Two of these face each other in a small robot gripper; each slides along a rail under the wrist. Origin on the rail's underside and the gripping face, z up, y away from the part held.

- Rail section: 35 wide up to z 2.4, then 30.6 wide up to z 6.25. The jaw hangs from the ledges between. The wrist's underside is at z 15.3. The rail is 66 long, and the gripping face moves out to 12.5 from its middle.
- Drive: an upright M3 screw at y 10.5, on the centre line, carries a 6 mm collar that stands on the jaw inside the rail's 22 mm opening. The push comes at z 8.3.
- A rubber pad, 14 wide and 20 high, is stuck on the gripping face, centred at z −38.
- Grip up to 5 N for a few seconds. The jaw must not bind.
- Nothing may pass the gripping face toward the other jaw.

400 a year, indoors, lightly greased.

Binding is the danger, because the push and the grip lie 46 mm apart in height. A slide 26 mm long keeps the ledge forces down to 5 × 46 / 26 = 9 N. Fully open, its last 5.5 mm stand out past the rail's end, and the forces rise to 5 × 46 / 20.5 = 11 N. Hooks on both sides reach over the flat ledges with 0.15 of play above and below, so they can't wedge.

The finger is 30 wide and reaches z −50. It tapers from 6.5 thick at the slide to 3 mm. Where it becomes 3 mm thick, 5 N at the pad gives 75 N mm / 45 mm³ = 1.7 MPa.

It is a PETG print laid on its gripping face. The pad then gets a flat surface, the hooks stand upright and the finger bends along its layers. A 3.2 hole takes the drive screw.

CAD program (CadQuery, mm):

```python
"""Jaw. y = 0 is its gripping face; z = 0 lies 20.85 above the rail's underside."""

import cadquery as cq

SLIDE = 0.3  # on each face of prints that slide
PUSH = 0.2  # play on each side of the rail's wide foot
M3_HOLE = 3.4
SLIDER_L, SLIDER_T, SLIDER_W, SLIDER_TOP, HOOK_TOP = 26, 4, 39.6, -21, -15.5
JAW_PLAY = 0.15  # over and under the rail's ledges
RAIL_BOTTOM = SLIDER_TOP + JAW_PLAY
RAIL_FOOT, RAIL_NECK, RAIL_LEDGE = 17.5, 15.3, RAIL_BOTTOM + 2.4  # half widths; the ledges are flat, so that the jaws' hooks don't wedge
JAW_W, JAW_TIP, JAW_T, JAW_TIP_T, JAW_TAPER = 30, -71, 6.5, 3, 19
JAW_PIN = 10.5  # from the gripping face


def both_sides(half):
    return [*half, *[(-x, z) for x, z in reversed(half)]]


under = SLIDER_TOP - SLIDER_T
hook = [(SLIDER_W / 2 - 3.5, under), (SLIDER_W / 2, under + 3.5), (SLIDER_W / 2, HOOK_TOP - 1.5), (SLIDER_W / 2 - 1.5, HOOK_TOP), (RAIL_NECK + SLIDE, HOOK_TOP),
        (RAIL_NECK + SLIDE, RAIL_LEDGE + JAW_PLAY), (RAIL_FOOT + PUSH, RAIL_LEDGE + JAW_PLAY), (RAIL_FOOT + PUSH, SLIDER_TOP)]
slider = cq.Workplane("XZ").polyline(both_sides(hook)).close().extrude(-SLIDER_L)
plate = (
    cq.Workplane("YZ")
    .polyline([(0, under), (0, JAW_TIP), (JAW_TIP_T, JAW_TIP), (JAW_TIP_T, under - JAW_TAPER), (JAW_T, under)])
    .close()
    .extrude(JAW_W / 2, both=True)
)
pin_hole = (
    cq.Workplane("XY", origin=(0, JAW_PIN, SLIDER_TOP))
    .circle(M3_HOLE / 2 - 0.1)
    .extrude(-SLIDER_T)
)

result = slider.union(plate).cut(pin_hole)
```
